Please design the cover for the rear opening of a pump's oil-filled crankcase. Fitters take it off to reach the connecting-rod bolts, check the oil through it and drain the oil from it.

The datum is the centre of the joint face, at shaft height. The case opening is 284 mm wide and 210 mm high, so the case floor lies 105 mm below the datum. M10 threads are at ±73, ±116 mm and ±154, ±60 mm (across, up). Outside, the case's end is 332 mm wide and 234 mm high, with lugs of 15 mm radius round the upper and lower threads. A 2 mm rubber gasket goes between, squeezed to 1.6 mm. The shaft axis is 114 mm inside the case face, and the rod bolts sweep 96 mm round it.

It takes a screw-in M16 × 1.5 dipstick that hangs 95 mm below its collar, and a G 1/4 drain plug. Oil splashes but isn't under pressure; outside it is wet. Quantity: 300 a year.

A flat plate would seal the opening but give an upright dipstick nowhere to hang. The cover therefore has a dish, 272 × 170 mm, standing 40 mm from the joint. The dipstick seat faces upward on a pad, 25 mm behind the joint and well clear of the rod bolts. The dish also stiffens the 10 mm flange plate.

It is sand cast in aluminium A356, machined and painted. Dish walls are about 7 mm with 5° of draft, so the pattern and the inside both release easily.

The drain is 98 mm below the datum. The lower edge of its hole is within half a millimetre of the case floor, and an 18 mm wide gutter leads the oil to it. A thicker boss gives the drain thread its length.

Eight 11 mm holes take the screws. Rounded lugs carry the flange round the upper and lower ones.

CAD program (FreeCAD, mm):

```python
"""Rear cover, lying on its joint face: x runs across, y up the pump and z away from the case.

Names that end in _Z are heights on the pump, along y here.
"""

import math

import FreeCAD as App
import Part
from FreeCAD import Vector

DRAFT, STOCK = 1.5, 3  # of the sand castings
CLEAR = {10: 11}
CASE_H = 117
TAIL_W = 166
LUG_R = 15
LUGS = [(y, z) for y in (-73, 73) for z in (-116, 116)]
REAR_SCREWS = LUGS + [(y, z) for y in (-154, 154) for z in (-60, 60)]
REAR_T, DISH, DISH_Z, DISH_H, DISH_WALL = 10, (272, 170), -15, 40, 7
DIPSTICK_AT, DIPSTICK_Z, DIPSTICK_SEAT, DIPSTICK_M = 25, 77, 26, 16
DRAIN_Z = -98
DRAIN_D = 13.157
DRAIN_SEAT = 24
DRAIN_FACE = DISH_H - 2
DRAIN_T = 15


def narrowing(height, angle):
    return height * math.tan(math.radians(angle))


def drafted(arcs, z, height, angle):
    """A drafted solid on an outline of arcs (x, y, r, start, end), joined by straight lines.

    The arcs follow each other anticlockwise; an inner corner has r = 0 and turns back.
    """
    inset = narrowing(height, angle)

    def point(arc, degrees, top):
        x, y, r = arc[:3]
        r -= inset * top
        a = math.radians(degrees)
        return Vector(x + r * math.cos(a), y + r * math.sin(a), z + height * top)

    walls, rims = [], ([], [])
    for arc, following in zip(arcs, arcs[1:] + arcs[:1]):
        x, y, r, start, end = arc
        low, high = min(start, end), max(start, end)
        slope = Part.makeLine(point(arc, low, 0), point(arc, low, 1))
        walls.append(slope.revolve(Vector(x, y, z), Vector(0, 0, 1), high - low))
        for top in (0, 1):
            if r > 0 or top:
                on_arc = [point(arc, a, top) for a in (start, (start + end) / 2, end)]
                rims[top].append(Part.Arc(*on_arc).toShape())

        a, b = point(arc, end, 0), point(arc, end, 1)
        c, d = point(following, following[3], 0), point(following, following[3], 1)
        if a.distanceToPoint(c) > 1e-6:
            rims[0].append(Part.makeLine(a, c))
            rims[1].append(Part.makeLine(b, d))
            walls.append(Part.Face(Part.makePolygon([a, c, d, b, a])))

    caps = [Part.Face(Part.Wire(rim)) for rim in rims]
    return Part.makeSolid(Part.makeShell(walls + caps))


def corners(size, r, x=0, y=0):
    across, up = size[0] / 2 - r, size[1] / 2 - r
    return [
        (x + across, y + up, r, 0, 90),
        (x - across, y + up, r, 90, 180),
        (x - across, y - up, r, 180, 270),
        (x + across, y - up, r, 270, 360),
    ]


def slab(size, r, origin, height, angle=DRAFT):
    """A drafted block, its corners rounded by r."""
    x, y, z = origin
    return drafted(corners(size, r, x, y), z, height, angle)


def lug(x, y):
    """The arcs of a lug and of the inner corners where it leaves the edge of the flange."""
    side, turn = (1, 0) if y > 0 else (-1, 180)
    rise = CASE_H - abs(y)
    half = side * math.sqrt(LUG_R**2 - rise**2)
    lean = math.degrees(math.asin(rise / LUG_R))
    return [
        (x + half, side * CASE_H, 0, turn + 90, turn + lean),
        (x, y, LUG_R, turn + lean, turn + 180 - lean),
        (x - half, side * CASE_H, 0, turn + 180 - lean, turn + 90),
    ]


def rear_outline():
    c = corners((2 * TAIL_W - 2, 2 * CASE_H), 22)
    lower_left, upper_left, lower_right, upper_right = [lug(*at) for at in LUGS]
    return (
        [c[0]] + upper_right + upper_left + [c[1], c[2]] + lower_left + lower_right + [c[3]]
    )


def round_top(solid, r):
    top = solid.BoundBox.ZMax - 0.1
    return solid.makeFillet(r, [e for e in solid.Edges if e.BoundBox.ZMin > top])


def rear_casting():
    flange = drafted(rear_outline(), 0, REAR_T, DRAFT)
    dish = round_top(slab(DISH, 24, (0, DISH_Z, REAR_T), DISH_H - REAR_T, 5), 10)
    cover = flange.fuse(dish).removeSplitter()
    # the foot of the dish
    foot = App.BoundBox(
        -DISH[0] / 2 - 2,
        DISH_Z - DISH[1] / 2 - 2,
        REAR_T - 1,
        DISH[0] / 2 + 2,
        DISH_Z + DISH[1] / 2 + 2,
        REAR_T + 1,
    )
    cover = cover.makeFillet(3, [e for e in cover.Edges if foot.isInside(e.BoundBox)])
    dipstick_pad = slab(
        (34, 2 * (8 + STOCK)), 4, (0, DIPSTICK_Z - 8, REAR_T), DISH_H - REAR_T - 1, 2
    )
    boss_r, boss_h = DRAIN_SEAT / 2 + 3, DISH_H - REAR_T - 0.4
    drain_boss = Part.makeCone(
        boss_r, boss_r - narrowing(boss_h, 2), boss_h, Vector(0, DRAIN_Z, REAR_T)
    )
    return cover.fuse(dipstick_pad).fuse(drain_boss).removeSplitter()


def dish_room():
    room = slab(
        (DISH[0] - 2 * DISH_WALL + 2, DISH[1] - 2 * DISH_WALL + 2),
        18,
        (0, DISH_Z, -STOCK),
        DISH_H - DISH_WALL + STOCK,
        5,
    )
    room = round_top(room, 4)
    boss_r = DRAIN_SEAT / 2 + 3
    drain_boss = Part.makeCone(
        boss_r - narrowing(DRAIN_T, 5), boss_r, DRAIN_T, Vector(0, DRAIN_Z, DISH_H - DRAIN_T)
    )
    # a gutter from the case's floor to the drain
    gutter = drafted(
        [(0, DRAIN_Z + 10, 9, 0, 180), (0, DRAIN_Z, 9, 180, 360)],
        -STOCK,
        DISH_H - DRAIN_T + STOCK,
        1,
    )
    return room.cut(drain_boss).fuse(gutter).removeSplitter()


screw_holes = Part.makeCompound(
    [Part.makeCylinder(CLEAR[10] / 2, REAR_T, Vector(x, y, 0)) for x, y in REAR_SCREWS]
)

drain_seat = Part.makeCylinder(
    DRAIN_SEAT / 2, DISH_H - DRAIN_FACE, Vector(0, DRAIN_Z, DRAIN_FACE)
)
drain_hole = Part.makeCylinder(
    DRAIN_D / 2, DRAIN_T + 1, Vector(0, DRAIN_Z, DISH_H - DRAIN_T - 1)
)

# the dipstick points up the pump
dipstick = App.Rotation(Vector(1, 1, 1), -120)
dipstick_seat = Part.makeCylinder(DIPSTICK_SEAT / 2, 10)
dipstick_seat.Placement = App.Placement(Vector(0, DIPSTICK_Z, DIPSTICK_AT), dipstick)
dipstick_hole = Part.makeCylinder(DIPSTICK_M / 2, 22)
dipstick_hole.Placement = App.Placement(Vector(0, DIPSTICK_Z - 22, DIPSTICK_AT), dipstick)

result = (
    rear_casting()
    .cut(dish_room())
    .cut(screw_holes)
    .cut(drain_seat)
    .cut(drain_hole)
    .cut(dipstick_seat)
    .cut(dipstick_hole)
    .removeSplitter()
)
Part.show(result)
```
